The snap spring of a switch sits on a flat guide rod. One end of the rod swings with a crank; the other end, a fork, slides past a fixed point. This part is that fixed point, and it takes the spring's thrust.

Datum: the top face of the steel bridge that carries it, 2.66 mm thick.

- Rod: middle plane at 10.4 mm; 1.9 mm thick and 10.1 mm wide, with a fork slot 6 mm wide. It slides about 16 mm and swings about 25° to each side.
- The spring bears through a hardened washer, 10.5 mm bore and 18 mm outside, which must follow the swing.
- Thrust: up to 262 N, at every switching.
- A cover lies 21.8 mm above the bridge.
- Greased. One a switch, 3,000 a year.

A round post lets the washer slide around it as the rod swings. The body is 12.7 mm across and reaches past the washer's 10.5 mm bore at top and bottom, so the washer bears on it above and below the rod.

Between those two places a neck, 5 mm in diameter and 2.5 mm high, lets the fork through with 0.3 mm above and below. The part above the neck is 8 mm high and reaches as far as the washer's edge. It ends about 2 mm below the cover.

The neck carries the upper half of the thrust. 131 N at no more than 10.3 mm bends it to about 110 MPa.

The post is turned from C10C bar and zinc plated. Its 8 mm tail is riveted through the bridge, and the body's shoulder seats on the bridge's face. The neck has only 39% of the tail's section and would be squashed first if the post stood on its top, so a split anvil in the neck must back the body during riveting. The rod would be in its way, so the post is riveted first and the rod's open fork is slid onto the neck afterwards.

The model, in build123d:

```python
"""Post. The guide rod's fork runs on its neck, and the spring's seat rocks on its body."""

from build123d import *

G14 = 1.9
G12 = 2.66
G10 = 3.42
PLAY = 0.2
ROLLED = 1  # the height of a bush's rolled rim
BRIDGE_Z = 85.5
BRIDGE_TOP = BRIDGE_Z + G12
AXLE_COLLAR = 1.2
THROWER_TOP = BRIDGE_TOP + G10
BUSH_Z = THROWER_TOP + PLAY + AXLE_COLLAR
ROCKER_Z = BUSH_Z + ROLLED
SPRING_Z = ROCKER_Z + G12 + 1 + G14 / 2
POST_D = 12.7
NECK = 5
AXLE_TAIL = (8, G12)
POST_STEPS = [(POST_D, SPRING_Z - 1.25 - BRIDGE_TOP), (NECK, 2.5), (POST_D, 8)]


def with_tail(steps, tail, riveted=True):
    """A pin's steps and where they begin: its tail, below z = 0, is upset to a head 1.5 d across, or still straight."""
    d, grip = tail
    below = [(1.5 * d, d / 4), tail] if riveted else [(d, grip + 1.5**2 * d / 4)]
    return below + steps, -sum(length for _, length in below)


def turned(steps, z=0):
    """A stepped pin that rises from z."""
    corners = [(0, z)]
    for d, length in steps:
        corners += [(d / 2, z), (d / 2, z + length)]
        z += length
    with BuildPart() as part:
        with BuildSketch(Plane.XZ):
            Polygon(*corners, (0, z), align=None)
        revolve(axis=Axis.Z)
    return part.part


riveted = True

result = turned(*with_tail(POST_STEPS, AXLE_TAIL, riveted))
```
